- Turns the folding arm of a wafer robot at 4:1 from a 22-tooth T2.5 pinion; stall torque 1.32 N m. One design serves left- and right-handed arms.
- Datum: shaft axis; z = 0 is the vacuum flange's seat, which has M3 screws at radius 12.5 mm, from 0° every 120°.
- Belt: 6 mm wide, centred at z = 18.
- Shaft: 9.995 mm, from z = 3 up; flats at 193° and 283°, centred at z = 9.3.
- Bearing at z = 27: inner ring 12.9 mm across, outer ring fixed.
- Motor plate: z = 1.5 to 7.5, with a 40 mm hole; slides 1.25 mm each way. The pulley is locked and freed with it in place.
- Home flag: 1 mm sheet under z = 11.5, radius 33.5 mm, -46° to 42°; M2 screws at radius 20.5 mm, -28° and 24°.
- Fixed 3 mm stop pin: radius 30 mm, tip at z = 21.5. It travels from -114.1° to 10.9°, or 45.3° to 170.3° on the other hand.
- Home switch, which senses the flag: 4 mm across, upright in the motor plate at radius 27.5 mm, face at z = 10.2; seen from above, 150° anticlockwise from the stop pin.
- 120 a year.

Four times 22 gives 88 teeth, 69.5 mm across the tips. I turn the pulley from 6061 and hob the teeth, then mill the cam and the stop grooves.

Two arc grooves in the upper face, 4 mm wide and 2.5 mm deep, give each hand of arm its 125° of travel. Their ends are the hard stops, and take 1.32 / 0.030 = 44 N at stall. About 2 mm of metal remains between groove and tooth roots.

The 32 mm neck leaves 4 mm all round in the motor plate's hole, more than the plate's slide. Two M4 set screws in the neck bear on the shaft's flats. They sit at z = 9.3, so a 2 mm key passes 0.6 mm above the plate. One screw alone would see 1.32 / 0.0045 = 293 N.

A 3 mm thick cam backs the flag out to its edge. The flag's M2 threads run 7 mm deep, through the cam into the toothed disc. At the top, a 12.6 mm step touches only the bearing's inner ring.

The model, in build123d:

```python
"""Reach pulley."""

import math
from types import SimpleNamespace
from build123d import *

ABUTMENTS = {"6804": (23, 29), "6800": (12.6, 16), "698": (10, 17), "688": (10, 14)}
CHAMFER = 0.3  # default for turned corners; this pulley has none outside, and 0.2 at the mouths of its bore
AXIS_Y = 225
BELT_PITCH = 2.5
BELT_LAND = 0.25
GROOVE = (1.5, 0.95, 0.75)
REACH_TEETH = 88
HUB_SCREWS = (0, 90)
TURN_PULLEY_Z = 208
REACH_PULLEY_Z, REACH_NECK, REACH_HUB, REACH_FACE, REACH_BOSS = 181, (32, 11.5), (48, 3), 9, (23, 3)
REACH_CAM_R = 33.5
CAM_FILLET = 2.6
REACH_CAM_EDGES = (-46, 42)  # one for each hand of the arm: it passes the switch as the arm folds home
FLAG_SCREW_R = 20.5
FLAG_SCREW_IN = 18
FLAG_TAPPED = 7
REACH_SET_Z = 9.3
REACH_SHAFT_D = 10
STOP_D = 3
STOP_GROOVE = (4, 2.5)
REACH_STOP_R = 30
REACH_STOP_AT = 30
PORT_SKEW = 13
VACUUM_SCREW_R = 12.5
VACUUM_TAPPED = 8
FOLD_RANGE = (15, 140)
FOLD_HOME = 135
ROBOTS = [
    SimpleNamespace(name="A", base=Location((0, -AXIS_Y, 0)), raised=0, carriage=-22.5, heading=162, fold=FOLD_HOME, parked=0, ports=90, barbs=(-10, 234), switches=1, tie_z=213.5),
    SimpleNamespace(name="B", base=Location((0, AXIS_Y, 0), (0, 0, 180)), raised=8, carriage=-156.5, heading=23, fold=-102, parked=-82.5, ports=180, barbs=(90, 90), switches=-1, tie_z=211.5),
]
DOWN = (Align.CENTER, Align.CENTER, Align.MAX)


def ring(radius, count, start=0):
    """Points evenly round a circle."""
    return [polar(radius, start + 360 * k / count) for k in range(count)]


def polar(radius, angle):
    return radius * math.cos(math.radians(angle)), radius * math.sin(math.radians(angle))


def top(z):
    return Plane.XY.offset(z)


def under(z=0):
    return Plane((0, 0, z), x_dir=(1, 0, 0), z_dir=(0, 0, -1))


def flipped(points):
    """Plan points as an underside has them."""
    return [(x, -y) for x, y in points]


def radial(radius, angle, z):
    """The plane that touches a round piece and looks outward."""
    return Plane((*polar(radius, angle), z), x_dir=(0, 0, 1), z_dir=(*polar(1, angle), 0))


def half_section(points):
    with BuildSketch(Plane.XZ) as section:
        Polygon(*points, align=None)
    return section.sketch


def contour(steps, z=0, edge=CHAMFER, inside=False):
    """The corners (diameter, z) of a stack of (diameter, height), with the proud ones chamfered. A pair of diameters is a cone."""
    spans = [d if isinstance(d, tuple) else (d, d) for d, _ in steps]
    side, air = (-1, [math.inf]) if inside else (1, [0])
    points = []
    for below, (low, high), above, (_, height) in zip([air] + spans, spans, spans[1:] + [air], steps):
        foot, head = (edge * (low == high and side * (low - other) > 8 * edge) for other in (below[-1], above[0]))
        points += [(low - 2 * side * foot, z), (low, z + foot), (high, z + height - head), (high - 2 * side * head, z + height)]
        z += height
    return list(dict.fromkeys((round(d, 6), round(z, 6)) for d, z in points))


def length_of(steps):
    return sum(height for _, height in steps)


def turned(steps, z=0, edge=CHAMFER, inside=False):
    """Adds a stack of (diameter, height), or bores it out."""
    points = [(d / 2, at) for d, at in contour(steps, z, edge, inside)]
    revolve(half_section([(0, z), *points, (0, points[-1][1])]), Axis.Z, mode=Mode.SUBTRACT if inside else Mode.ADD)


def profile(outside, bores=(), edge=CHAMFER, bore_edge=0):
    """A turned piece: its steps outside and inside, from below."""
    return SimpleNamespace(outside=outside, bores=bores, edge=edge, bore_edge=bore_edge, length=length_of(outside))


def revolved(piece):
    turned(piece.outside, edge=piece.edge)
    if piece.bores:
        turned(piece.bores, edge=piece.bore_edge, inside=True)


def arc_slot(radius, start, arc, width):
    with BuildSketch() as slot:
        with BuildLine(mode=Mode.PRIVATE):
            middle = CenterArc((0, 0), radius, start, arc)
        SlotArc(middle, width)
    return slot.sketch


def holes(face, points, d, depth):
    with Locations(*[face.location * Pos(*p) for p in points]):
        Cylinder(d / 2, depth, align=DOWN, mode=Mode.SUBTRACT)


def sector(radius, start, arc, z=0):
    with BuildSketch(top(z)) as sketch:
        with BuildLine():
            rim = CenterArc((0, 0), radius, start, arc)
            Polyline(rim @ 1, (0, 0), rim @ 0)
        make_face()
    return sketch.sketch


def pitch_r(teeth):
    return teeth * BELT_PITCH / (2 * math.pi)


def tip_d(teeth):
    return 2 * (pitch_r(teeth) - BELT_LAND)


def grooved(teeth, z, height):
    """Cuts the grooves of a T2.5 pulley (DIN 7721)."""
    wide, narrow, deep = GROOVE
    with BuildSketch(top(z)) as grooves:
        with PolarLocations(tip_d(teeth) / 2, teeth):
            Polygon((0, -wide / 2), (0, wide / 2), (-deep, narrow / 2), (-deep, -narrow / 2), align=None)
    extrude(grooves.sketch, height, dir=(0, 0, 1), mode=Mode.SUBTRACT)


VACUUM_SCREWS = ring(VACUUM_SCREW_R, 3)
FLAG_SCREWS = [polar(FLAG_SCREW_R, edge + side * FLAG_SCREW_IN) for edge, side in zip(REACH_CAM_EDGES, (1, -1))]
REACH_SET_SCREWS = [180 + PORT_SKEW + angle for angle in HUB_SCREWS]


def reach_range(r):
    """The pulley's travel from where it is drawn. r.hand, which the list above does not show, is 1 for robot A and -1 for B."""
    return sorted(r.hand * a - r.fold for a in FOLD_RANGE)


def cam_angle(r):
    """How the reach pulley stands in the carriage: its cam points away from the inner link, with a groove to the belt."""
    tooth = 360 / REACH_TEETH
    return tooth * round((r.heading + r.fold - r.carriage + 180) / tooth)


def stop_grooves():
    """The fixed stop pin runs in one groove or the other, as the arm folds."""
    width = STOP_GROOVE[0]
    play = math.degrees((width - STOP_D) / 2 / REACH_STOP_R)
    return [arc_slot(REACH_STOP_R, REACH_STOP_AT - cam_angle(r) - reach_range(r)[1] + play, FOLD_RANGE[1] - FOLD_RANGE[0] - 2 * play, width) for r in ROBOTS]


def reach_cam(corner=CAM_FILLET):
    with BuildSketch() as cam:
        Circle(REACH_HUB[0] / 2)
        add(sector(REACH_CAM_R, REACH_CAM_EDGES[0], REACH_CAM_EDGES[1] - REACH_CAM_EDGES[0]))
        fillet([cam.vertices().sort_by_distance((*polar(REACH_HUB[0] / 2, angle), 0))[0] for angle in REACH_CAM_EDGES], corner)
    return cam.sketch


def reach_pulley_profile(hub_d=REACH_HUB[0]):
    steps, height = [REACH_NECK, (hub_d, REACH_HUB[1]), (tip_d(REACH_TEETH), REACH_FACE), REACH_BOSS], TURN_PULLEY_Z - REACH_PULLEY_Z
    return profile([*steps, (ABUTMENTS["6800"][0], height - length_of(steps))], [(REACH_SHAFT_D, height)], edge=0, bore_edge=0.2)


teeth_z = REACH_NECK[1] + REACH_HUB[1]
with BuildPart() as pulley:
    revolved(reach_pulley_profile())
    with BuildSketch(top(REACH_NECK[1])):  # it carries the home flag
        add(reach_cam())
        Circle(REACH_SHAFT_D / 2, mode=Mode.SUBTRACT)
    extrude(amount=REACH_HUB[1])
    for groove in stop_grooves():
        extrude(Pos(Z=teeth_z + REACH_FACE) * groove, STOP_GROOVE[1], dir=(0, 0, -1), mode=Mode.SUBTRACT)
    holes(under(), VACUUM_SCREWS, 3, VACUUM_TAPPED)
    holes(under(REACH_NECK[1]), flipped(FLAG_SCREWS), 2, FLAG_TAPPED)
    for angle in REACH_SET_SCREWS:
        holes(radial(REACH_NECK[0] / 2, angle, REACH_SET_Z), [(0, 0)], 4, REACH_NECK[0] / 2)
    grooved(REACH_TEETH, teeth_z, REACH_FACE)

result = pulley.part
```
